- The magnetic core of the rotor in a four-pole, 60 Hz induction motor of 2 hp.
- Stator: bore 95, length 110, 36 straight slots. The rotor core faces its whole length.
- Shaft: seat 32.04 in diameter; the core must grip it by a press fit and carry 8.1 N m.
- An aluminium alloy cage is cast through the core under pressure. It needs at least 1,700 mm² of bars in all, and the metal must not escape to the outside.
- Bearings and registers can put the rotor 0.1 mm off centre.
- The motor should start from any position and run without torque ripple that can be felt.
- 1,750 rpm, class F heat. 2,000 a year.

Changing flux asks for thin sheets, so the core is a stack of 0.5 mm laminations of M400-50A, stamped from the discs that fall out of the stator's eye and interlocked. Bore and outside are then ground true to each other, to 32 and 94.3 mm. The gap of 0.35 mm keeps 0.25 mm when the rotor sits off centre.

There are 28 slots, so that they never line up with all 36 of the stator's. The stack is also twisted by 10°, one stator slot pitch, which evens out the torque.

Each slot is drop-shaped, wide outside and narrow inside. The teeth between are then 4.6 mm wide all the way, with no neck to choke the flux. A slot has 68 mm², about 1,900 mm² in all. A 0.6 mm bridge closes it at the outside and keeps the cast metal in.

The model, in build123d:

```python
"""Rotor core."""

import functools
from math import cos, pi, sin, tan
from build123d import *

COVER_CLEAR = 9
CORE_L = 110
STATOR_BORE = 95
AIR_GAP = 0.35
ROTOR_BORE = 32
SLOTS = 36
BARS = 28
BAR_R = 2.6
BAR_FOOT = 27
BRIDGE = 0.6
SKEW = 10


def flat_ring(outside, inside, thick, holes=(), hole=COVER_CLEAR):
    with BuildPart() as ring:
        with BuildSketch():
            Circle(outside / 2)
            Circle(inside / 2, mode=Mode.SUBTRACT)
            for place in holes:
                with Locations(place):
                    Circle(hole / 2, mode=Mode.SUBTRACT)
        extrude(amount=thick)
    return ring.part


SLOT_LEAN = pi / SLOTS


def u_shape(centre, r, end, lean=SLOT_LEAN):
    """A round on +x whose sides run to x = end, between teeth of even width."""
    side = (centre - r * sin(lean), r * cos(lean))
    toe = (end, side[1] - (side[0] - end) * tan(lean))
    with BuildLine(mode=Mode.PRIVATE) as edge:
        Polyline(side, toe, (toe[0], -toe[1]), (side[0], -side[1]))
        ThreePointArc(side, (centre + (r if end < centre else -r), 0), (side[0], -side[1]))
    face = Face(edge.wire())
    return face if face.normal_at().Z > 0 else -face


@functools.cache
def rotor_bars():
    """Drop-shaped, between teeth of even width."""
    head, lean = STATOR_BORE / 2 - AIR_GAP - BRIDGE - BAR_R, pi / BARS
    with BuildSketch(mode=Mode.PRIVATE) as section:
        for centre in (head, BAR_FOOT):
            add(u_shape(centre, BAR_R - (head - centre) * sin(lean), (head + BAR_FOOT) / 2, lean))
    bar = Solid.extrude_linear_with_rotation(section.face(), (0, 0, 0), (0, 0, CORE_L), SKEW)
    return [Rot(0, 0, 360 * k / BARS) * bar for k in range(BARS)]


stock = 0

with BuildPart() as core:
    add(flat_ring(STATOR_BORE - 2 * (AIR_GAP - stock), ROTOR_BORE - 2 * stock, CORE_L))
    add(rotor_bars(), mode=Mode.SUBTRACT)

result = core.part
```
